Please design the axle for a steady-rest roller. The roller is a sealed ball bearing 6208, 40 x 80 x 18, whose outer ring runs on the workpiece while the inner ring stands still.

Measured from the bearing's free face, the bearing fills 0 to 18 mm, a loose spacer (50 outside, 40.1 bore) fills 18 to 26, and a steel slide with a through-tapped M16 hole fills 26 to 51. The axle must clamp all three together and touch only the inner ring, which is 52.8 mm across its outside. The far face of the slide has to stay clear.

The work pushes the roller sideways with 3,000 N at up to 1,500 rpm, in coolant. A worn bearing is changed in the customer's shop with ordinary spanners. Quantity: 600 a year.

The roller overhangs the slide by 17 mm, so the load tilts the joint with 3,000 x 17 = 51 N m. I let clamping carry that, not the thread. The broad head rubs on the inner ring at about 22.5 mm radius, so at a friction of 0.15 it takes 155 N m to make the M16 thread pull with 31 kN. Tipping about the spacer's edge would then take 31 x 25 = 780 N m. The thread's relief is 13 mm across and sees about 235 MPa, which calls for 42CrMo4, turned from heat-treated bar.

Head, seat and thread are one piece. The seat is ground to 39.975 to 39.985 mm for a sliding fit, with an undercut at the head for the wheel. It ends at 25.5 mm, half a millimetre short of the slide, so the spacer is always what gets clamped. The head is 50 mm across and stays on the inner ring. Its outer 10 mm is a 27 mm hexagon. The thread ends at 49 mm, 2 mm inside the slide's far face.

The sliding fit is there for the bearing change: from a seat of 40.01 mm, a worn bearing would come off only with a press or puller, not with spanners. The bearing's bore is 39.988 to 40.000 mm, which leaves 0.003 to 0.025 mm of play, so it slides off by hand once the axle is unscrewed. The inner ring stands still and is clamped, so it needs no press fit.

The model, in OpenSCAD:

```openscad
// Roller axle.

$fn = 96;
eps = 0.01;

SLIDE_THREAD = 16;
ROLLER_BORE = 40;
SPACER_D = 50;
AXLE_SEAT_D = ROLLER_BORE - 0.02;  // ground to 39.975 to 39.985, so that the bearing slides off by hand
AXLE_SEAT_L = 25.5;
AXLE_L = 49;
AXLE_HEAD_H = 15;
HEX_AF = 27;
HEX_H = 10;
UNDERCUT = 2;
PITCH = [[6, 1], [12, 1.5], [16, 2], [20, 2.5]];

// A solid of revolution about z from [diameter, z] corners.
module revolved(profile) {
    rotate_extrude()
        polygon([
            [0, profile[0][1]],
            for (p = profile) [p[0] / 2, p[1]],
            [0, profile[len(profile) - 1][1]]
        ]);
}

function relief_d(thread) = thread - 1.5 * lookup(thread, PITCH);

// Corners of a thread, from its chamfered tip to the relief at its shoulder.
function threaded_end(thread, shoulder, tip) =
    let (step = tip > shoulder ? lookup(thread, PITCH) : -lookup(thread, PITCH))
    [
        [relief_d(thread), tip],
        [thread, tip - 0.75 * step],
        [thread, shoulder + 2 * step],
        [relief_d(thread), shoulder + 2 * step],
        [relief_d(thread), shoulder]
    ];

AXLE = concat(
    threaded_end(SLIDE_THREAD, AXLE_SEAT_L, AXLE_L),
    [
        [AXLE_SEAT_D - 1, AXLE_SEAT_L],
        [AXLE_SEAT_D, AXLE_SEAT_L - 1.5],
        [AXLE_SEAT_D, UNDERCUT],
        [AXLE_SEAT_D - 1, UNDERCUT],
        [AXLE_SEAT_D - 1, 0],
        [SPACER_D - 1, 0],
        [SPACER_D, -0.5],
        [SPACER_D, -AXLE_HEAD_H]
    ]
);

module axle() {
    difference() {
        revolved(AXLE);
        translate([0, 0, -AXLE_HEAD_H - eps])
            linear_extrude(HEX_H + eps)
                difference() {
                    circle(SPACER_D);
                    circle(d = HEX_AF / cos(30), $fn = 6);
                }
    }
}

axle();
```
